Please design the frame that spans the pipe in our portable vise and takes the screw's thrust: 10 kN upwards, 3,000 a year, outdoors. Datum: hinge axis y = 0, screw axis x = 0, mid-thickness z = 0.

- Lugs 15.5 mm thick, 14 mm in radius, stand at x = ±73. An M10 bolt goes through the left one only. The frame swings open over it, and on closing must find the right lug and rest on a pad at y = −18.
- A Tr20 × 4 screw runs along x = 0.
- Below it a slide, 109 mm wide, rises until the top of its middle is at y = 120.5 and its shoulders, with 5 mm round corners, end at y = 117.5. It needs guiding: its side grooves are 8.5 mm wide, with floors at x = ±50.1.
- Pipe up to 89.1 mm passes through, centred at y = 23.
- A 14.5 mm thick hook hangs at (87, 65) and pulls down with 4.6 kN. Its pin is 12 mm from z = −8 to 16, then 8 mm to z = −15.5.

With 10 kN at the middle, the crown bends and the limbs mostly pull. Ductile iron suits that and takes knocks. The yoke is sand cast flat, parted in its middle plane, machined and painted.

A 14 mm web carries a rim 26 mm thick and 10 mm wide. The crown is 41 mm deep; beside the boss it sees 4.6 kN × 66 mm = 300 Nm, about 67 MPa. The boss is 42 mm across and gives 43 mm of thread, about ten turns.

Both forks are 38 mm thick with 16 mm slots, which drop over the lugs and line the yoke up. The free fork is 1.2 mm longer, so it stands on its pad. A similar slot between two ears takes the hook. The ears are drilled 12.2 mm in front and 8.2 mm behind.

The guides are 7 mm ribs inside the limbs. Only their edges are milled, 101 mm apart, which leaves the slide 0.4 mm a side.

CAD program (FreeCAD, mm):

```python
"""Yoke."""

import math

import FreeCAD as App
import Part
from FreeCAD import Vector

DRAFT, ROOT, EDGE = 1.5, 3, 3  # of the castings (EN-GJS-500-7): draft, fillet at the foot of a wall, round edge
HINGE_X = 73
HINGE_HOLE = 10.2
YOKE_WIDTH, YOKE_TOP, YOKE_CORNER, LIMB_END = 180, 162, 45, 15
WINDOW_WIDTH, WINDOW_TOP, WINDOW_CORNER = 112, 121, 10
WEB_THICK, RIM_THICK, RIM_WIDTH = 14, 26, 10
GUIDE_THICK, GUIDE_GAP, GUIDE_END, GUIDE_STOCK = 7, 101, 9, 1.5
GUIDE_TOP, GUIDE_CUT = WINDOW_TOP - 4.5, 8  # where the cut along the ribs runs out
BOSS, BOSS_TOP, BOSS_STOCK = 42, 164, 2
FORK_R, FORK_TOP, FORK_THICK, FORK_DROP = 17, 32, 38, 1.2
SLOT_WIDTH, FORK_DISC, FORK_SLOT, HOOK_DISC, HOOK_SLOT = 16, 100, (95, -26), 80, (111, 60)  # the slots' floors are arcs
EAR_THICK, EAR_PLAN = 31, [(68, 20), (89, 20), (89, 44), (104, 65), (86, 91), (68, 71)]
HOOK_PIN = (87, 65)
EAR_HOLE = 12.2
TAIL_HOLE = 8.2
HOOK_EYE = 14
PITCH = 4
NUT_CORE = 16
NUT_ROOT = 20.5
NUT_MOUTH = 22
GROOVE_TIP = 1.45
THREAD_FROM = 22
BUTTON_Y = 46  # the screw's lower end over the hinge, as drawn; the nut's thread is set to match the screw's there
SCREW_START = THREAD_FROM - PITCH // 2
NUT_START = BUTTON_Y + SCREW_START + 12.5 * PITCH

X, Y, Z = Vector(1, 0, 0), Vector(0, 1, 0), Vector(0, 0, 1)


def tan(degrees):
    return math.tan(math.radians(degrees))


def oblong(width, bottom, top, radius=0):
    """Corners (x, y, radius), counterclockwise."""
    x = width / 2
    return [(-x, bottom, radius), (x, bottom, radius), (x, top, radius), (-x, top, radius)]


def arch(width, bottom, top, radius):
    """A rectangle with round top corners."""
    return oblong(width, bottom, top)[:2] + oblong(width, bottom, top, radius)[2:]


def outline(corners, inset):
    """The wire round the corners, moved inward by inset."""
    points = [Vector(x, y, 0) for x, y, radius in corners]
    count = len(points)
    ends, arcs = [], []
    for i, (x, y, radius) in enumerate(corners):
        before = (points[i] - points[i - 1]).normalize()
        after = (points[(i + 1) % count] - points[i]).normalize()
        n1, n2 = Z.cross(before), Z.cross(after)
        corner = points[i] + (n1 + n2) * (inset / (1 + n1.dot(n2)))
        if not radius:
            ends.append((corner, corner))
            arcs.append(None)
            continue
        convex = before.cross(after).z > 0
        r = radius - inset if convex else radius + inset
        half = before.getAngle(after) / 2
        start = corner - before * (r * math.tan(half))
        end = corner + after * (r * math.tan(half))
        middle = corner + (after - before).normalize() * (r / math.cos(half) - r)
        ends.append((start, end))
        arcs.append(Part.Arc(start, middle, end).toShape())

    edges = []
    for i in range(count):
        if arcs[i]:
            edges.append(arcs[i])
        edges.append(Part.LineSegment(ends[i][1], ends[(i + 1) % count][0]).toShape())
    return Part.Wire(edges)


def drafted(section, height, draft):
    """A solid on section(0) that narrows with draft; section(inset) gives its wires."""
    top = section(height * tan(draft)).translated(Z * height)
    return Part.makeLoft([section(0), top], True, True)


def pad(corners, height, edge=0, draft=DRAFT):
    """A cast pad that rises from its sketch with draft, and ends in a round edge."""
    part = drafted(lambda inset: outline(corners, inset), height, draft)
    if edge:
        part = part.makeFillet(edge, [e for e in part.Edges if e.BoundBox.ZMin > height - 0.01])
    return part


def recess(corners, z, depth, edge=0, draft=DRAFT):
    """The same, sunk downward from z."""
    return pad(corners, depth, edge, draft).mirror(Vector(0, 0, z / 2), Z)


def edges_in(part, box):
    """The edges with both ends in the box; degenerated ones have no curve to fillet."""
    return [e for e in part.Edges if not e.Degenerated and all(box.isInside(v.Point) for v in e.Vertexes)]


def inside(part, width, top, z):
    """Selects the upper edges of a recess, at height z."""
    return edges_in(part, App.BoundBox(-width / 2 - 1, LIMB_END, z - 0.1, width / 2 + 1, top + 1, z + 0.1))


def thread_groove(root, crest, start, turns):
    """The turns of a right-hand trapezoidal groove about y."""
    flare = GROOVE_TIP / 2 + abs(crest - root) * tan(15)
    profile = Part.makePolygon([
        Vector(root, 0, -GROOVE_TIP / 2),
        Vector(crest, 0, -flare),
        Vector(crest, 0, flare),
        Vector(root, 0, GROOVE_TIP / 2),
        Vector(root, 0, -GROOVE_TIP / 2),
    ])
    helix = Part.Wire(Part.makeHelix(PITCH, PITCH, root).Edges)
    turn = helix.makePipeShell([profile], True, True).rotated(Vector(0, 0, 0), X, -90)

    # the turns join a quarter turn round, clear of the ridge under the boss
    turn = turn.rotated(Vector(0, 0, 0), Y, 90)
    return [turn.translated(Y * (start + (k + 0.25) * PITCH)) for k in range(turns)]


def fork(drop):
    """Half a limb's end; the free one is longer by drop, and stands on its pad."""

    def section(inset):
        r, top = FORK_R - inset, FORK_TOP - inset
        left, right = Vector(-r, -drop, 0), Vector(r, -drop, 0)
        arc = Part.Arc(left, Vector(0, -drop - r, 0), right).toShape()
        sides = Part.makePolygon([right, Vector(r, top, 0), Vector(-r, top, 0), left])
        return Part.Wire([arc] + sides.Edges)

    part = drafted(section, FORK_THICK / 2, DRAFT)
    upper = max(part.Edges, key=lambda e: e.CenterOfMass.y + e.CenterOfMass.z)
    part = part.makeChamfer((FORK_THICK - WEB_THICK) / 2 + 1, [upper])
    edges = [e for e in part.Edges if e.BoundBox.ZMax > FORK_THICK / 2 - 0.1 and e.CenterOfMass.z > 12]
    return part.makeFillet(2.5, edges)


def ear():
    """Half the pad that carries the hook's pin."""
    plan = [(x, y, HOOK_EYE if x > YOKE_WIDTH / 2 else 5 if y > FORK_TOP else 0) for x, y in EAR_PLAN]
    part = pad(plan, EAR_THICK / 2, 2)

    # the fillet round its foot on the web
    web = WEB_THICK / 2
    foot = part.fuse(Part.makeBox(400, 400, 2, Vector(-200, -200, web - 2)))
    foot = foot.makeFillet(ROOT, edges_in(foot, App.BoundBox(0, 0, web - 0.1, 150, 150, web + 0.1)))
    foot = foot.common(pad(oblong(YOKE_WIDTH - RIM_WIDTH, -150, 150), ROOT + 1).translated(Z * web))
    return part.fuse(foot)


def crown_boss():
    """The boss as cast, with stock on top."""
    bottom, top = WINDOW_TOP - 0.5, BOSS_TOP + BOSS_STOCK
    inset = BOSS * tan(DRAFT)
    profile = Part.makePolygon([
        Vector(-BOSS, bottom, 0),
        Vector(-BOSS, bottom + inset, BOSS),
        Vector(-BOSS, top - inset, BOSS),
        Vector(-BOSS, top, 0),
        Vector(-BOSS, top - inset, -BOSS),
        Vector(-BOSS, bottom + inset, -BOSS),
        Vector(-BOSS, bottom, 0),
    ])
    block = Part.Face(profile).extrude(X * (2 * BOSS))
    return Part.makeCylinder(BOSS / 2, 50, Vector(0, WINDOW_TOP - 2, 0), Y).common(block)


def yoke_casting():
    """The upper half is drawn, then mirrored."""
    field = YOKE_WIDTH - 2 * RIM_WIDTH, YOKE_TOP - RIM_WIDTH
    guide = pad(oblong(14, GUIDE_END, WINDOW_TOP + 6, EDGE), GUIDE_THICK / 2, draft=3)
    guide_x = (GUIDE_GAP - 2 * GUIDE_STOCK + 14) / 2

    half = pad(arch(YOKE_WIDTH, LIMB_END, YOKE_TOP, YOKE_CORNER), RIM_THICK / 2, EDGE)
    half = half.cut(
        recess(arch(field[0], 0, field[1], YOKE_CORNER - RIM_WIDTH), RIM_THICK / 2, (RIM_THICK - WEB_THICK) / 2, ROOT, draft=10)
    )
    half = half.makeFillet(2, inside(half, *field, RIM_THICK / 2))
    half = half.cut(recess(arch(WINDOW_WIDTH + 1, 0, WINDOW_TOP + 0.5, WINDOW_CORNER), 10, 10, draft=3))
    half = half.makeFillet(2, inside(half, WINDOW_WIDTH, WINDOW_TOP, WEB_THICK / 2))
    for part in (
        fork(0).translated(X * -HINGE_X),
        fork(FORK_DROP).translated(X * HINGE_X),
        ear(),
        guide.translated(X * -guide_x),
        guide.translated(X * guide_x),
    ):
        half = half.fuse(part)
    half = half.removeSplitter()
    return half.fuse(half.mirror(Vector(0, 0, 0), Z)).fuse(crown_boss())


def slot_disc(diameter, x, y):
    return Part.makeCylinder(diameter / 2, SLOT_WIDTH, Vector(x, y, -SLOT_WIDTH / 2))


def drill(diameter, x, y, bottom=-BOSS / 2):
    return Part.makeCylinder(diameter / 2, BOSS / 2 - bottom, Vector(x, y, bottom))


fork_slots = [slot_disc(FORK_DISC, -FORK_SLOT[0], FORK_SLOT[1]), slot_disc(FORK_DISC, *FORK_SLOT)]
hook_slot = slot_disc(HOOK_DISC, *HOOK_SLOT)
guide_x = (GUIDE_GAP - GUIDE_CUT) / 2
guide_cuts = [
    Part.makeBox(GUIDE_CUT, GUIDE_TOP, SLOT_WIDTH, Vector(x - GUIDE_CUT / 2, 0, -SLOT_WIDTH / 2))
    .fuse(slot_disc(GUIDE_CUT, x, GUIDE_TOP))
    .removeSplitter()
    for x in (-guide_x, guide_x)
]

crown = Vector(0, BOSS_TOP, 0)
groove = thread_groove(NUT_ROOT / 2, NUT_CORE / 2 - 0.5, NUT_START, (BOSS_TOP - WINDOW_TOP) // PITCH + 4)

yoke = yoke_casting()
for tool in (
    *fork_slots,
    hook_slot,
    *guide_cuts,
    drill(HINGE_HOLE, -HINGE_X, 0),
    drill(HINGE_HOLE, HINGE_X, 0),
    drill(TAIL_HOLE, *HOOK_PIN),
    drill(EAR_HOLE, *HOOK_PIN, bottom=0),
    Part.makeBox(50, 5, 50, crown + Vector(-25, 0, -25)),
    Part.makeCylinder(NUT_CORE / 2, BOSS_TOP - WINDOW_TOP + 2, crown, -Y),
    Part.makeCone(NUT_MOUTH / 2, 0, NUT_MOUTH / 2, crown, -Y),
):
    yoke = yoke.cut(tool)
yoke = yoke.cut(groove)

result = yoke
Part.show(result)
```
